- Closes the rear end of a trailer's ladder frame.
- Joins two side rails of 80 x 40 x 3 mm steel box tube, standing on edge. Their outer faces are 1,250 mm apart, and their ends are cut at 45 degrees in plan.
- Two diagonal tubes, 40 mm square, meet its front face 225 mm each side of the middle, flush with the top. They carry the hose reels. On rough ground each brings up to 900 N down.
- A mesh floor is welded along the front face.
- Outdoors, with road salt and spray. The whole frame is welded, then coated and baked.
- 300 a year.

The rails arrive with open 45 degree ends, so the simplest closure is a length of the same 80 x 40 x 3 mm tube in S235, mitred to match. It is sawn to 1,250 mm on its long rear face and 1,170 mm on the front one. Both joints then close all round, with no end caps and no open tube to collect salt.

The diagonals' 900 N act about 380 mm from the rails' centre lines. That is 342,000 Nmm on a section modulus of about 13,500 mm³, or roughly 25 MPa. The section is set by the joint, not by strength.

The welds close both joints from outside, but inside the mitres the tube stays open to the rails, so air and water can pass between them. A 4 mm hole in the underside lets hot air out during welding and baking, and lets water drain. Sawing and one drilled hole are the only operations before the jig.

CAD program (CadQuery, mm):

```python
"""Rear member. x runs from the left rail's centre line to the right one's; +y is the trailer's front, z = 0 is at mid-height."""

from math import radians, tan
import cadquery as cq

RAIL_W, RAIL_H, RAIL_WALL = 40, 80, 3
RAIL = (RAIL_W, RAIL_H, RAIL_WALL)
VENT = 4
HALF_W = 625
RAIL_Y = HALF_W - RAIL_W / 2


def rounded_bar(w, h, r, start, length):
    return (
        cq.Workplane("YZ", origin=(start, 0, 0))
        .rect(w, h)
        .extrude(length)
        .edges("|X")
        .fillet(r)
    )


def box_tube(w, h, wall, length, start=0, end=0):
    """Box tube along +x, mitred at start and end, with a vent underneath."""
    outer = rounded_bar(w, h, wall + 1, -w, length + 2 * w)
    inner = rounded_bar(w - 2 * wall, h - 2 * wall, 1, -w, length + 2 * w)

    a, b = (w * tan(radians(m)) for m in (start, end))
    mitre = (
        cq.Workplane("XY")
        .polyline([(-a, -w), (length - b, -w), (length + b, w), (a, w)])
        .close()
        .extrude(h, both=True)
    )
    vent = (
        cq.Workplane("XY", origin=(length / 4, 0, -h / 2))
        .circle(VENT / 2)
        .extrude(wall + 1)
    )
    return outer.cut(inner).intersect(mitre).cut(vent)


result = box_tube(*RAIL, 2 * RAIL_Y, 45, -45)
```
